- Wall between the greased strain-wave gear and the dry motor of a robot joint; it also holds the motor shaft's front bearing. Datum: its face on the gear side; depths count toward the motor.
- Housing bore: 70 mm. The gear's fixed ring, also 70 mm, lies against the datum face. Twelve M3 screws on a 62 mm circle come from the motor side, through this piece and the ring, into the housing.
- Shaft: 17 mm. Its sealed ball bearing, 17 × 26 × 5, sits at depth 4.5 to 9.5 and takes the gear's thrust both ways. A lip seal, 17 × 23 × 3, keeps the grease back.
- The motor's winding starts at depth 9 with a 45 mm bore; a 23 mm collar on the shaft starts at 10.5.
- Speed 3,000 rpm. No grease may pass round the outside either.
- 240 a year.

Seal, bearing and rim must run true to each other, so this is a turned part, in 6061 bar, then drilled and anodised.

The disc is 5 mm thick and 69.97 mm across, a slip fit in the housing. A groove in its rim, 1.4 mm wide and 0.8 mm deep, holds an O-ring with a 1 mm cord, squeezed by a fifth. That closes the outside; the lip seal, pressed 3 mm deep into a 23 mm seat, closes the shaft.

The bearing needs more depth than the disc has, so a hub of 31 mm reaches to 9.5 mm, well inside the winding's bore and 1 mm short of the shaft's collar. Its 26.02 mm seat leaves room for a bond that holds the bearing against thrust both ways. A 1.5 mm lip between bearing and seal backs it toward the gear. Twelve 3.4 mm holes pass the screws. They lie inside the O-ring, so grease can creep along them to the motor; each screw must go in with liquid sealant under its head.

The model, in FreeCAD:

```python
"""Large bearing plate. The datum, its face on the gear side, lies at z = -38; depths run toward -z."""

import math
import FreeCAD as App
import Part
from FreeCAD import Vector

# crossed-roller bearing: width
bearing_width = 12
# strain-wave set: circular spline's outside, screw circle and count of screws
spline = 70
spline_circle = 62
spline_screws = 12
# flexspline: length
cup_length = 26

SLIP = 0.03  # play of a spigot in its seat, taken off the spigot
BALL_OUTSIDE, BALL_WIDTH, HUB, SEAL_OUTSIDE, SEAL_WIDTH = 26, 5, 31, 23, 3  # 6803-2RS bearings, and the lip seal
BOND = 0.02
PLATE_THICK = 5
CORD_GROOVE = 1.4
CORD_DEPTH = 0.8


def section(points):
    """A half section (radius, z) to revolve about z."""
    corners = [Vector(r, 0, z) for r, z in points]
    return Part.Face(Part.makePolygon(corners + corners[:1]))


def steps(start, *stages):
    """One side of a turned section from z = start: each stage is (diameter, z where it ends)."""
    points = []
    for d, end in stages:
        points += [(d / 2, start), (d / 2, end)]
        start = end
    return points


def broken(points, *corners, by):
    """The outline with the numbered corners chamfered."""
    out = []
    for k, p in enumerate(points):
        if k in corners:
            for q in (points[k - 1], points[(k + 1) % len(points)]):
                f = by / math.dist(p, q)
                out.append((p[0] + (q[0] - p[0]) * f, p[1] + (q[1] - p[1]) * f))
        else:
            out.append(p)
    return out


CLEARANCE = {3: 3.4}


def polar(circle, angles, z=0.0):
    return [Vector(circle / 2 * math.cos(math.radians(a)), circle / 2 * math.sin(math.radians(a)), z) for a in angles]


def evenly(count):
    return [360 * k / count for k in range(count)]


plate = -bearing_width - cup_length
bearing = plate - 4.5

middle, d = plate - PLATE_THICK / 2, spline - SLIP
outside = steps(
    bearing - BALL_WIDTH,
    (HUB, plate - PLATE_THICK),
    (d, middle - CORD_GROOVE / 2),
    (spline - 2 * CORD_DEPTH, middle + CORD_GROOVE / 2),
    (d, plate),
)
inside = steps(
    plate,
    (SEAL_OUTSIDE, plate - SEAL_WIDTH),
    (SEAL_OUTSIDE - 1, bearing),
    (BALL_OUTSIDE + BOND, bearing - BALL_WIDTH),
)
outline = broken(outside + inside, 7, 8, 13, by=0.3)
bores = [
    Part.makeCylinder(CLEARANCE[3] / 2, PLATE_THICK + 2, p, Vector(0, 0, -1))
    for p in polar(spline_circle, evenly(spline_screws), plate + 1)
]

piece = section(outline).revolve(Vector(0, 0, 0), Vector(0, 0, 1), 360)
piece = piece.cut(bores)

result = piece
Part.show(result)
```
